Eight status lamps sit in a row on the white front cover of a wafer-tool load port. This panel lies on the cover round the lamps, so that operators can pick them out from a distance.

Measured from the middle of the lamp row:
- Lamps: eight lenses of 17 mm diameter, 30 mm apart. Their straight sides end 1.5 mm in front of the cover; a dome follows.
- Cover: flat painted steel. The free field reaches 222 mm to each side, 71 mm up and 69 mm down, where a window 410 mm wide begins.
- No load beyond its own weight; it must lie flat and stay on when the cover is taken off.
- Room air, 10 to 40 °C, fitted at about 20 °C.
- 300 a year.

The lamps must stand out from a white cover, so the panel is a dark field: black acrylic, 1 mm thick, coloured right through and needing no paint. It is laser-cut flat, which needs no tool at 300 a year.

At 1 mm it leaves 0.5 mm of each lens's straight side standing out, so the domes stay fully visible. The eight holes are 17.4 mm for 17 mm lenses. Acrylic grows more than steel, by about 58 millionths per kelvin. From 20 to 40 °C the outermost holes, 105 mm from the middle, shift by 0.12 mm, which the 0.2 mm of play all round takes up.

The panel is glued on, so no screw heads interrupt the field. The bond has to give by 0.24 mm at each end over the same rise, which calls for a flexible adhesive.

The 410 mm width lines up with the window below. The height is 96 mm, with R40 corners at the bottom and R5 at the top.

The model, in OpenSCAD:

```openscad
// Lamp panel.

$fn = 96;

OPENING_W = 410;
PANEL_Z = [1219, 1315];
PANEL_R = [40, 5];
PANEL_T = 1;
LAMP_Z = 1258;
LAMP_D = 17;
LAMP_HOLE = LAMP_D + 0.4;
LAMPS = row(8, 30);
eps = 0.01;

function row(count, pitch, about = 0) =
    [for (k = [0 : count - 1]) about + (k - (count - 1) / 2) * pitch];

// The panel's outline, with its own radius at the bottom and top corners.
module outline() {
    hull()
        for (side = [-1, 1]) {
            translate([side * (OPENING_W / 2 - PANEL_R[0]), PANEL_Z[0] - LAMP_Z + PANEL_R[0]])
                circle(r = PANEL_R[0]);
            translate([side * (OPENING_W / 2 - PANEL_R[1]), PANEL_Z[1] - LAMP_Z - PANEL_R[1]])
                circle(r = PANEL_R[1]);
        }
}

difference() {
    linear_extrude(height = PANEL_T)
        outline();
    for (x = LAMPS)
        translate([x, 0, -eps])
            cylinder(d = LAMP_HOLE, h = PANEL_T + 2 * eps);
}
```
